Design the floor under the motor of a toy rover; 20,000 a year. Measure from the point midway between the two walls that carry it, at the floor's top face.

The walls are 3 mm thick, stand across the rover 14.5 mm ahead of and behind that point, and end in tabs 8 mm wide and 2.7 mm long, each with a 1.6 mm slit down its middle for a 2.2 × 6 mm tapping screw. The motor is a can 24.4 mm across and 12.3 mm long, lying across the rover, its axis 0.6 mm forward and 6 mm up. A foam pad pushes it forward with about 3 N, and the floor must stop it there together with the deck above, because a gear mesh depends on it. The deck's underside is 13 mm up, and the front edge of its window touches the can 10.6 mm forward. The can must not slide endways either. A hand on the motor can press it down with 20 N.

Below, a 2 mm axle crosses 6.4 mm forward and 8 mm down. A gear turns 12.9 mm to one side. The child must be able to take the floor off.

The can reaches 12.2 - 6 = 6.2 mm below the floor's top, so the floor needs a window, and the window's edges can do the locating. At the top face the can is √(12.2² - 6²) = 10.6 mm to each side of its axis. The front edge therefore lies 11.2 mm forward, where the can touches it, and the rear edge leaves 0.2 mm of play. Alone, the front edge would let the can climb, as it touches below the axis; with the deck's edge it makes a vee that holds the can both ways. The window is 12.6 mm wide, which holds the can endways within 0.3 mm.

Laser-cut 3 mm plywood holds these edges well and costs no tooling. Slots of 8.2 × 3.1 mm take the wall tabs, and a screw from below goes through each into the tab. To take the floor off, the child must draw out the axle before undoing these two screws: the can and the axle are √(5.8² + 14²) - 12.2 - 1 = 2 mm apart, and 3 mm plywood can't pass between them.

The outline is 18 × 36.5 mm. That leaves 2.7 mm beside the window, 2.2 mm beyond the slots and, at the narrowest, 1.7 mm between the front slot and the window. With 10 N at each end of the window, up to 4.3 mm from the walls' middle, the two side strips bend with 43 N mm on 8.1 mm³, about 5 MPa. The round can also wedges the two edges apart, with 10 × 10.6 / 6 = 18 N. The 1.7 mm strip bears the most from this: over the 8.2 mm of the slot it bends with at most 18 × 8.2 / 8 = 18 N mm on 3 × 1.7² / 6 = 1.4 mm³, about 13 MPa. Basswood breaks at some 60 MPa along the grain, so the strip holds even if only one ply in three runs along it.

The part in build123d (millimetres):

```python
"""Cradle floor: its underside lies on z = 0, so the brief's datum is at z = 3, and the front faces -y.

The constants measure from the ground under the rover's middle axle; the hangers are the two walls.
"""

from math import sqrt
from build123d import *

PLY = 3  # basswood plywood, one sheet for every wooden piece; the slots follow the thickness of each batch
SLOT_PLAY, TAB_PLAY = 0.1, 0.2  # across the sheet, and along the tab
SLOT_W = PLY + SLOT_PLAY
TAB = 8  # tabs of the hangers
CORNER_R = 1.5
DECK_TOP = 41.3
DECK_UNDER = DECK_TOP - PLY
WHEEL_D = 34.6
AXLE_Z = WHEEL_D / 2
MODULE = 0.5
GEAR_TEETH, PINION_TEETH, PINION_SHIFT = 50, 10, 0.3
CENTRES = MODULE * ((GEAR_TEETH + PINION_TEETH) / 2 + PINION_SHIFT)
MOTOR_D = 24.4
MOTOR_L = 12.3
MOTOR_Y = 5.8
MOTOR_Z = AXLE_Z + sqrt(CENTRES**2 - MOTOR_Y**2)
MOTOR_PAD_T = 2
MOTOR_PAD_SQUEEZE = 0.6
MOTOR_PLAY = 0.2  # to the front hanger and to the rear edges of the windows
MOTOR_PAD_Y = MOTOR_Y + MOTOR_D / 2 - MOTOR_PAD_SQUEEZE + MOTOR_PAD_T  # the face of the rear hanger
HANGER_H = 13
HANGER_YS = [MOTOR_Y - MOTOR_D / 2 - MOTOR_PLAY - PLY / 2, MOTOR_PAD_Y + PLY / 2]
FLOOR_W, FLOOR_L = 18, 36.5
FLOOR_Y, FLOOR_TOP = sum(HANGER_YS) / 2, DECK_UNDER - HANGER_H
MOTOR_WINDOW_W = MOTOR_L + 0.3
ABOVE = (Align.CENTER, Align.MIN)


def motor_window(edge_z):
    """Front edge and length of the window whose front edge touches the motor's can at this height."""
    half = sqrt((MOTOR_D / 2) ** 2 - (edge_z - MOTOR_Z) ** 2)
    return MOTOR_Y - half, 2 * half + MOTOR_PLAY


window_y, window_l = motor_window(FLOOR_TOP)
with BuildPart() as floor:
    with BuildSketch():
        RectangleRounded(FLOOR_W, FLOOR_L, CORNER_R)
        with Locations((0, window_y - FLOOR_Y)):
            Rectangle(MOTOR_WINDOW_W, window_l, align=ABOVE, mode=Mode.SUBTRACT)
        with Locations(*[(0, y - FLOOR_Y) for y in HANGER_YS]):
            Rectangle(TAB + TAB_PLAY, SLOT_W, mode=Mode.SUBTRACT)
    extrude(amount=PLY)

result = floor.part
```
